- Purpose: turns a toy's leg axle, and lets go when a child holds a leg.
- Mate: a PA6 gear that turns freely on the same axle. Its face carries six teeth, 0.6 high and 1.8 wide at the foot, with 40° flanks, between radii 2.5 and 4.4.
- Datum: that gear's face. A spring presses the gear against this part with 14 N, and 16 N as the teeth ride out.
- Axle: steel hexagon, 3 mm across flats. An E-clip of 6 mm outer diameter on it, 3.3 from the datum, takes the thrust.
- Slip expected at 80 to 100 mNm, both ways, greased.
- Room: 4.9 mm radius round the axle, as another gear's rim passes there.
- One per toy, 100,000 a year.

The dog must pass torque both ways and survive being jumped over many times. Acetal slides well on the nylon teeth, and injection moulding forms notches and hexagon in one shot.

Six notches take the gear's teeth. They are 0.63 mm deep, 0.03 mm more than the teeth, so the sloping flanks carry the load and the tips do not bottom. The disc is 9 mm across: just past the teeth's 4.4 mm radius, and clear of the gear that passes.

A 5.2 mm recess in the middle is as deep as the notches. Behind it the hexagon seat is 2.7 mm long and 3.05 mm across flats. It slides onto the axle by hand but cannot turn on it.

The back face is plain and rests on the E-clip, 3.3 mm from the gear's face, so the spring's 16 N goes straight into the axle.

CAD program (FreeCAD, mm):

```python
"""Clutch dog. Its axis is Z; the gear's face, the datum, lies at Z = 0.4 and the back face at Z = 3.7."""

import math
import FreeCAD as App
import Part
from FreeCAD import Vector

OUTPUT_Y = (-3.5, -2.6, 0.4)
DOG_D, DOG_L, DOG_TEETH, DOG_TOOTH_H, DOG_RAMP = 9, 3.3, 6, 0.6, 40
AXLE_AF = 3


def outline(points):
    corners = [Vector(*p) for p in points]
    return Part.Face(Part.makePolygon(corners + corners[:1]))


def post(x, y, root, tip, d, draft):
    """A boss or a core pin along Z that is d across at its tip."""
    high, foot, way = abs(tip - root), Vector(x, y, root), Vector(0, 0, tip - root)
    if not draft:
        return Part.makeCylinder(d / 2, high, foot, way)
    return Part.makeCone(d / 2 + high * math.tan(math.radians(draft)), d / 2, high, foot, way)


def hexagon(flats):
    return outline([(flats / math.sqrt(3) * math.cos(k * math.pi / 3), flats / math.sqrt(3) * math.sin(k * math.pi / 3), 0) for k in range(6)])


def clutch_tooth(reach, play=0):
    foot, ramp = 0.9 + play, DOG_TOOTH_H / math.tan(math.radians(DOG_RAMP))
    z = OUTPUT_Y[2]
    return outline([(1, -foot, z), (1, foot, z), (1, foot - ramp, z + DOG_TOOTH_H + play), (1, ramp - foot, z + DOG_TOOTH_H + play)]).extrude(Vector(reach - 1, 0, 0))


def hex_bore(z0, z1, flats):
    """The seat on the axle from its mouth at z0, with a lead-in."""
    way = math.copysign(1, z1 - z0)
    seat = hexagon(flats).translated(Vector(0, 0, z0)).extrude(Vector(0, 0, z1 - z0))
    return [seat, Part.makeCone(flats * 0.65, flats * 0.46, 0.5, Vector(0, 0, z0), Vector(0, 0, way))]


part = post(0, 0, OUTPUT_Y[2], OUTPUT_Y[2] + DOG_L, DOG_D - 0.1, 1)
tooth = clutch_tooth(DOG_D, 0.03)
for k in range(DOG_TEETH):
    part = part.cut(tooth.rotated(Vector(0, 0, 0), Vector(0, 0, 1), k * 360 / DOG_TEETH))
part = part.cut(post(0, 0, 0, OUTPUT_Y[2] + DOG_TOOTH_H + 0.03, 5.2, 0))
for tool in hex_bore(OUTPUT_Y[2] + DOG_TOOTH_H, OUTPUT_Y[2] + DOG_L, AXLE_AF + 0.05):
    part = part.cut(tool)

result = part.removeSplitter()
Part.show(result)
```
